Across the stern of a survey boat, above two posts, runs a housing that carries antennas, lamps and a stop button and hides their leads. Datum: its centre; x aft, y to starboard.

- Two post heads, 400 mm apart, stand inside and are bonded to it. A flat cover closes the underside; its 6 mm drain holes at (0, -320) and (0, 320) let water out.
- On top: satellite antenna at (6, 0) on a 5/8 inch bolt; rod antenna at (4, -209), 16 mm; whip at (4, -274), M6; radio receiver 94 x 92 mm at (4, 252); two domed cable entries, 66 mm across, at y 127 and -146.
- A side lamp, 58 x 48 mm, on each end; a 16 mm stop button on the front at y -143.
- Someone may pull it fore or aft with 200 N.
- Length up to 780 mm. Sun, salt spray; water inside must be able to leave.
- 40 a year.

The units need a long flat top, upright ends and a hollow below for nuts and leads. That is an open box, which vacuum forming makes from one sheet over a cheap plug. ASA stands sun and salt without paint.

It is 700 x 128 mm at the open edge and 64 mm high. The width takes the receiver and the 66 mm entries, and the height takes the 48 mm lamps. The sides lean in by 3° so that it leaves the plug, with rounded corners and top edges so that the sheet isn't drawn too thin.

With 3 mm walls, 200 N at one end, 150 mm beyond the middle of a post head, gives 30 N m. Over a section of about 30,000 mm³ that is about 1 MPa. Local loads under the antennas matter more, so their nuts need washers or a plate.

All holes are drilled afterwards in one jig, square to their own faces.

CAD program (build123d, mm):

```python
"""Crossbar, built about the middle of its open edge: X aft, Y to starboard, Z up.

The places of bar and fittings are given in the boat's coordinates, X from the stem and Z from the keel; BAR.inverse() brings them to the part's own origin.
"""

import math
from build123d import *

WALL = 3
BAR_X, BAR_Z, BAR_W, BAR_L, BAR_H, BAR_R, BAR_DRAFT = 1515, 762, 128, 700, 64, 9, 3
BAR_TOP = BAR_Z + BAR_H
GNSS_AT, ROD_AT, WHIP_AT, RECEIVER_AT = (1521, 0), (1519, -209), (1519, -274), (1519, 252)
ENTRIES = [((1514, 127), 160), ((1514, -146), -125)]
ENTRY_SCREWS = [(-6, 17), (-6, -17)]
RECEIVER_SCREWS = [(x, y) for x in (-28, 28) for y in (-12, 28)]
BUTTON_Y = -143
LAMP_SCREWS = [(-18, 0), (18, 0)]
SIDES = (-1, 1)


def tan(angle):
    return math.tan(math.radians(angle))


def toward(angle):
    return Vector(math.cos(math.radians(angle)), math.sin(math.radians(angle)), 0)


def bore(place, d, z0, z1):
    """A round hole along the Z of a place."""
    add(Solid.make_cylinder(d / 2, z1 - z0, Plane(place).offset(z0)), mode=Mode.SUBTRACT)


def cover_body(length, width, height, r, draft, inset):
    """A drawn box with round corners, standing on Z = 0 and run on below it."""
    run = 12
    grow = run * tan(draft) - inset
    with BuildPart() as body:
        with BuildSketch(Plane.XY.offset(-run)):
            RectangleRounded(length + 2 * grow, width + 2 * grow, r + grow)
        extrude(amount=run + height - inset, taper=draft)
        fillet(body.edges().group_by(Axis.Z)[-1], 6 - inset)
    return body.part


def bar_body(inset=0):
    return cover_body(BAR_W, BAR_L, BAR_H, BAR_R, BAR_DRAFT, inset)


def bar_wall(angle, along=0):
    """A place on a side of the crossbar, halfway up, with Z outward and Y up; angle 0 is aft."""
    out = toward(angle)
    reach = (BAR_W if angle % 180 == 0 else BAR_L) / 2 - BAR_H / 2 * tan(BAR_DRAFT)
    return Plane(out * reach + Vector(BAR_X, along, BAR_Z + BAR_H / 2), Vector(0, 0, 1).cross(out), out + Vector(0, 0, tan(BAR_DRAFT))).location


BAR = Location((BAR_X, 0, BAR_Z))
LAMPS, BUTTON = [bar_wall(side * 90) for side in SIDES], bar_wall(180, BUTTON_Y)
ENTRY_SEATS = [Location((x, y, BAR_TOP), (0, 0, turn)) for (x, y), turn in ENTRIES]
RECEIVER = Location((*RECEIVER_AT, BAR_TOP))
BAR_DRILLED = [(BAR.inverse() * place, d) for place, d in
               [(Pos(*GNSS_AT, BAR_TOP), 16.5), (Pos(*ROD_AT, BAR_TOP), 16.5), (Pos(*WHIP_AT, BAR_TOP), 6.6)] + [(seat * Pos(-2, 0), 20) for seat in ENTRY_SEATS]
               + [(seat * Pos(x, y), 3.4) for seat in ENTRY_SEATS for x, y in ENTRY_SCREWS] + [(RECEIVER * Pos(x, y), 4.5) for x, y in RECEIVER_SCREWS]]
BAR_DRILLED += [(BAR.inverse() * place, d) for place, d in [(lamp * Pos(x, y), 4.5) for lamp in LAMPS for x, y in LAMP_SCREWS] + [(lamp, 6) for lamp in LAMPS] + [(BUTTON, 16.5)]]

with BuildPart() as bar:
    add(bar_body())
    split(bisect_by=Plane.XY)
    add(bar_body(WALL), mode=Mode.SUBTRACT)
    for place, d in BAR_DRILLED:
        bore(place, d, -WALL - 1, 1)

result = bar.part
```
